The platform of a one-person lift has a welded floor frame, and this member closes its front, where the user steps in. It joins two side members, each 31.75 mm wide and 57.15 mm high, whose outer faces are 740 mm apart and whose front ends are cut at 45 degrees in plan. A flat steel floor lies on top, flush with all three. The worst load is a person stepping on the middle of the edge, 1,000 N. Indoor use, 400 pieces a year.

The side members' mitred ends ask for a matching section, so I use rectangular tube of 57.15 × 31.75 mm in S355, standing on its narrow side. Both ends are sawn at 45 degrees. The piece is 740 mm long on its outer face and 708 mm between the corners' centre lines. Mitres leave no open tube end at the front corners and let the weld run all the way round the joint.

The wall is 2.1 mm. Taken as simply supported, 1,000 N in the middle gives 1,000 × 0.708 / 4 = 177 N·m. With a section modulus of about 5,200 mm³ that is 34 MPa, and the edge sags by about a quarter of a millimetre. Sawing is the only work before it goes into the welding jig.

The model, in FreeCAD:

```python
"""Front sill."""

import FreeCAD as App
import Part
from FreeCAD import Vector

IN = 25.4
TUBE = 1.25 * IN
MEDIUM = 2.1
HALF = 370
SILL_H = 2.25 * IN
RAIL_Y = HALF - TUBE / 2
length = 2 * RAIL_Y
w = SILL_H
h = TUBE
wall = MEDIUM


def rounded_bar(height, width, radius):
    bar = Part.makeBox(
        width, length + 2 * h, height, Vector(-width / 2, -h, -height / 2)
    )
    edges = [e for e in bar.Edges if abs(e.tangentAt(e.FirstParameter).y) > 0.99]
    return bar.makeFillet(radius, edges)


tube = rounded_bar(w, h, wall + 1)
bore = rounded_bar(w - 2 * wall, h - 2 * wall, 1)

# 45 degree bevels at both ends, long side on -X
outline = Part.makePolygon(
    [
        Vector(-h, -h, -w),
        Vector(h, h, -w),
        Vector(h, length - h, -w),
        Vector(-h, length + h, -w),
        Vector(-h, -h, -w),
    ]
)
bevels = Part.Face(outline).extrude(Vector(0, 0, 2 * w))

result = tube.cut(bore).common(bevels)
Part.show(result)
```
